This shaft joins the walking stick of a guide cane to the servo that steers it. Heights are along the steering axis, from the wheel axle. Two 6000 bearings (10 × 26 × 8 mm) hold it, at -22 to -14 and at 8 to 16 mm, with a 22 mm long sleeve between their inner rings and a 10 mm shaft circlip under the lower one. On top sits a clevis, from 23 to 35 mm, with a 12 mm bore and a 4 mm cross pin at 29. At the bottom a coupling with a 10 mm bore turns it through a 4 mm cross dowel at -28.5, square to the clevis's pin; the servo's boss ends at -33. It carries 10 N m of torque, 10 N m of bending from the stick and 50 N downward. It must push into its housing by hand, bearings fitted. Three a year, for outdoor use in dry weather.

At the journal of the top bearing, 10 N m of bending gives 10,000 / 98 = 102 MPa and the torque adds 51 MPa of shear. The cross dowel is harder on the metal: 6 × 10,000 / (4 × 10²) = 150 MPa of pressure in its hole. I therefore turn the shaft from 42CrMo4 bar and zinc it. All sizes hold after zincing: a coat of 8 µm adds 16 µm to a diameter, most of the 20 µm that let the lower bearing slip on and the top end enter the clevis, so the 9.98 and 11.98 mm diameters are turned that much smaller. The top bearing's seat is masked, as the coat varies by more than the 6 µm that k5 allows; the bearing covers the bare steel. The dowel's hole is reamed after zincing.

Only the top bearing's seat is a full 10 mm, for a press fit. Everything below is 9.98 mm, so that bearing passes freely up to its seat and the lower one slips on. A 14 mm collar from 16 to 23 mm stops the top bearing and also carries the clevis. The circlip groove, 9.6 mm across, closes the stack from below.

The top end is 11.98 mm and stops at 34.5 mm, half a millimetre inside the clevis. The bottom ends at -32.5 mm, half a millimetre clear of the servo's boss.

CAD program (FreeCAD, mm):

```python
"""Steering shaft."""

import FreeCAD as App
import Part
from FreeCAD import Vector

LEAD_IN = 0.4
SLIP = 0.02  # comes off a shaft that is pushed in by hand
STEER_BEARING = (10, 26, 8)  # 6000 in H7; the top one is pressed on k5, the lower one slips on
STEER_CLIP_IN = (9.6, 1.1, 1)
TOP_BEARING_Z, LOW_BEARING_Z = 8, -22
SHAFT_Z0, SHAFT_COLLAR_D, SHAFT_TOP_D = -32.5, 14, 12
SHAFT_PIN_Z, SHAFT_PIN_SEAT = -28.5, 3.98
CLEVIS_Z0 = 23
CLEVIS_FLOOR = 35
CLEVIS_PIN_Z, CLEVIS_PIN = 29, (4, 20)
X = Vector(1, 0, 0)
Y = Vector(0, 1, 0)
Z = Vector(0, 0, 1)


def rod(d, start, way, length):
    return Part.makeCylinder(d / 2, length, Vector(*start), way)


def half_section(points):
    """The (radius, z) outline of a turned piece."""
    outline = [Vector(radius, 0, z) for radius, z in points]
    return Part.Face(Part.makePolygon(outline + outline[:1]))


SHAFT_TOP = CLEVIS_FLOOR - 0.5

r, journal, collar, top = (STEER_BEARING[0] - SLIP) / 2, STEER_BEARING[0] / 2, SHAFT_COLLAR_D / 2, (SHAFT_TOP_D - SLIP) / 2
groove, width, _ = STEER_CLIP_IN
seat = TOP_BEARING_Z + STEER_BEARING[2]
shaft = half_section([(0, SHAFT_Z0), (r - LEAD_IN, SHAFT_Z0), (r, SHAFT_Z0 + LEAD_IN), (r, LOW_BEARING_Z - width), (groove / 2, LOW_BEARING_Z - width), (groove / 2, LOW_BEARING_Z),
                      (r, LOW_BEARING_Z), (r, TOP_BEARING_Z), (journal, TOP_BEARING_Z), (journal, seat), (collar, seat), (collar, CLEVIS_Z0), (top, CLEVIS_Z0),
                      (top, SHAFT_TOP - LEAD_IN), (top - LEAD_IN, SHAFT_TOP), (0, SHAFT_TOP)]).revolve(Vector(0, 0, 0), Z, 360)
shaft = shaft.cut(rod(SHAFT_PIN_SEAT, (-collar, 0, SHAFT_PIN_Z), X, SHAFT_COLLAR_D))
shaft = shaft.cut(rod(CLEVIS_PIN[0], (0, -collar, CLEVIS_PIN_Z), Y, SHAFT_COLLAR_D))

result = shaft
Part.show(result)
```
